A ring of light is wanted round the foot of each motor on a drone, fed by a single lamp in the arm. Measure from the motor's axis and up from the arm's flat top, which has a radius of 10.3 mm.

- Motor base: 16 mm across, standing on three round seats of the arm, 4 mm wide and 1.05 mm high, 5.5 mm from the axis at 0°, 120° and 240°. These seats must carry the motor alone.
- The spinning rotor, 18 mm across, begins 3.5 mm up.
- Lamp: just below the arm's top, 7.2 mm out at 45°, or at −45° on half of the arms, shining upward.
- Motor wires go down through a slot 3 x 3.4 mm, centred 6.1 mm out at 180°.
- No screws or glue of its own.
- Dry use, 0 to 40 °C, beside a warm motor.
- 200,000 a year.

The motor can hold the ring without squeezing it. I give the ring a floor 0.95 mm thick under a motor that stands 1.05 mm up. The floor reaches in to a radius of 6.9 mm, so the motor's 8 mm radius traps it with 0.1 mm of play. The motor screws then clamp only the arm's seats, and not a second layer of plastic that could creep and let them loosen. With the usual ±0.05 mm on the floor and on the seats, the play runs from 0 to 0.2 mm. With a floor of 1.0 mm it would run from 0.15 mm down to a squeeze of 0.05 mm on some arms.

Clear polycarbonate carries the light and bears the motor's warmth. The lamp shines into the floor, and the light is meant to spread into an upright wall about 1.1 mm thick. The wall's top is 3.1 mm above the arm, 0.4 mm below the rotor's lower edge.

With a plain floor, only a short stretch of the wall beside the lamp would glow. Light that enters a flat floor from below leaves again through its parallel top, and hardly any runs round the ring. So the floor's top has two radial V-grooves of 90°, 0.6 mm deep, at 45° and −45°, which turn the light along the ring on either kind of arm. Light that rises straight from the lamp to a groove, which is 1.2 mm wide at the top, meets its sides at 45°. Polycarbonate reflects all that meets its surface from inside at more than 39°, so this light turns off both ways round the ring. Light that rises beside the groove still leaves through the flat top. The groove that has no lamp below it throws some of the light down again. Under a groove the floor is only 0.35 mm thick, which will do because the motor doesn't squeeze it. The wall's outside gets a fine matt finish to let the light out, and the floor's edge below it stays polished to pass the light on. A sample must show how bright the far side is.

Three round notches, 4.2 mm across, clear the motor's seats and stop the ring from turning. A fourth notch lets the wires down. The outside is flush with the arm at 10.3 mm and narrows slightly above and below, so the mould parts at the widest line.

CAD program (CadQuery, mm):

```python
"""Light ring. The motor's axis is the z axis, and the arm's flat top lies at z = 32.7 (CUP_Z).
The wall's outside is finely matt, and all else is polished."""

import math
import cadquery as cq

FLOOR_T = 0.95  # 0.1 less than the height of the motor's seats, so that the motor never squeezes it
CUP_TOP_R = 10.3
CUP_Z = 32.7
RING_TOP_Z = 35.8
RING_FLOOR_R, MOTOR_SEAT_D = 6.9, 4  # the motor stands on three seats of the arm, and only keeps the light ring in
MOUNT_R = 5.5
MOUNT_AT = (0, 120, 240)
GROOVE_AT, GROOVE_H, GROOVE_END_R = (45, -45), 0.6, 8.8  # over the lamp of either kind of arm; they turn its light along the ring


def polar(radius, angle):
    return radius * math.cos(math.radians(angle)), radius * math.sin(math.radians(angle))


floor = CUP_Z + FLOOR_T
ring = (
    cq.Workplane("XZ")
    .polyline([
        (RING_FLOOR_R, CUP_Z), (CUP_TOP_R - 0.1, CUP_Z), (CUP_TOP_R, floor), (CUP_TOP_R - 0.03, RING_TOP_Z - 0.3), (CUP_TOP_R - 0.3, RING_TOP_Z),
        (CUP_TOP_R - 1.05, RING_TOP_Z), (CUP_TOP_R - 1.1, floor), (RING_FLOOR_R, floor),
    ])
    .close()
    .revolve(360, (0, 0, 0), (0, 1, 0))
)

seats = (
    cq.Workplane("XY", origin=(0, 0, CUP_Z))
    .pushPoints([polar(MOUNT_R, angle) for angle in MOUNT_AT])
    .circle(MOTOR_SEAT_D / 2 + 0.1)
    .extrude(FLOOR_T)
)
lead_slot = (
    cq.Workplane("XY", origin=(-MOUNT_R - 0.6, 0, CUP_Z))
    .rect(3, 3.4)
    .extrude(FLOOR_T)
    .edges("|Z")
    .fillet(1.2)
)
ring = ring.cut(seats).cut(lead_slot)

# A square bar that stands on its edge cuts a groove of 90 degrees
groove = (
    cq.Workplane("XY")
    .box(GROOVE_END_R - RING_FLOOR_R + 1, 1, 1, centered=False)
    .rotate((0, 0, 0), (1, 0, 0), 45)
    .translate((RING_FLOOR_R - 1, 0, floor - GROOVE_H))
)
for angle in GROOVE_AT:
    ring = ring.cut(groove.rotate((0, 0, 0), (0, 0, 1), angle))

result = ring
```
